A motor shaft leaves its flange through an open recess, with the sealed front bearing just behind. This part closes the recess round the turning shaft and keeps dust and splashes off the bearing's seal.

Measured forward from the recess floor, on the shaft axis:
- The recess is 61 mm in diameter. Its floor is a ring, open inside 42 mm.
- The shaft is 25 mm in diameter over the whole depth and turns at up to 6,000 rpm. The part must never touch it.
- The customer's clamping hub can come as close as 7.2 mm to the floor.
- Together with the bearing's own seal it must give IP54.
- The flange may pass 100 °C.
- It is fitted once, from the front, and isn't removed for service.
- Yearly need: 20,000.

Since nothing may rub on the shaft, the seal is a narrow gap. The bore is 25.9 mm at the front, 0.45 mm clear all round. The cap has 0.15 mm of radial play in its recess, so at least 0.3 mm remains if it is bonded off centre.

The plate is 2.2 mm thick. A collar round the shaft stands another 2 mm forward, which makes the gap 4.2 mm long and leads water that runs down the face round the shaft. The front of the collar stays 3 mm behind the customer's hub.

The back is flat and is glued to the recess floor on a ring 8.8 mm wide, so no screws pierce the face. I mould it in PBT-GF30, which stands the flange's heat. The sprue sits on the hidden back. The 18 radial slots in the front are only 1 mm deep and let nothing through.

The model, in FreeCAD:

```python
"""Dust cap. Z = 0 is the plate's front face and Z runs back, so the recess floor lies at Z = 2.2."""

import math

import FreeCAD as App
import Part
from FreeCAD import Vector

CAP_D = 61
CAP_T = 2.2
CAP_PLAY = 0.3
CAP_GAP = 0.45
CAP_SLOTS, CAP_SLOT_R, CAP_SLOT_L, CAP_SLOT_W, CAP_SLOT_DEPTH = 18, 21.7, 9.6, 2.2, 1
FRONT_BEARING = (25, 52, 15, 33.6, 34.2)


def turned(section):
    """A solid of revolution about Z from (diameter, z) points."""
    points = [Vector(d / 2, 0, z) for d, z in section]
    face = Part.Face(Part.makePolygon(points + points[:1]))
    return face.revolve(Vector(0, 0, 0), Vector(0, 0, 1), 360)


def round_rim(solid, d, z, radius):
    """Fillet the circular edge of diameter d at height z."""
    edges = [e for e in solid.Edges if isinstance(e.Curve, Part.Circle)
             and abs(e.Curve.Radius - d / 2) < 1e-4 and abs(e.Curve.Center.z - z) < 1e-4]
    return solid.makeFillet(radius, edges)


def rectangle(length, width, z):
    """A rectangular wire centred on the slot radius."""
    x, y = length / 2, width / 2
    corners = [(-x, -y), (x, -y), (x, y), (-x, y), (-x, -y)]
    return Part.makePolygon([Vector(CAP_SLOT_R + px, py, z) for px, py in corners])


gap = FRONT_BEARING[0] + 2 * CAP_GAP
cap = turned([(gap + 0.2, CAP_T), (CAP_D - 1.4, CAP_T), (CAP_D - CAP_PLAY, CAP_T - 0.6), (CAP_D - CAP_PLAY, 0), (29.6, 0), (29, -2), (gap, -2)])
cap = round_rim(cap, 29.6, 0, 0.5)
cap = round_rim(cap, 29, -2, 1)

inset = 2 * CAP_SLOT_DEPTH * math.tan(math.radians(3))
slot = Part.makeLoft([
    rectangle(CAP_SLOT_L, CAP_SLOT_W, 0),
    rectangle(CAP_SLOT_L - inset, CAP_SLOT_W - inset, CAP_SLOT_DEPTH),
], True, True)
slots = [slot.rotated(Vector(0, 0, 0), Vector(0, 0, 1), 90 + i * 360 / CAP_SLOTS) for i in range(CAP_SLOTS)]

result = cap.cut(slots)
Part.show(result)
```
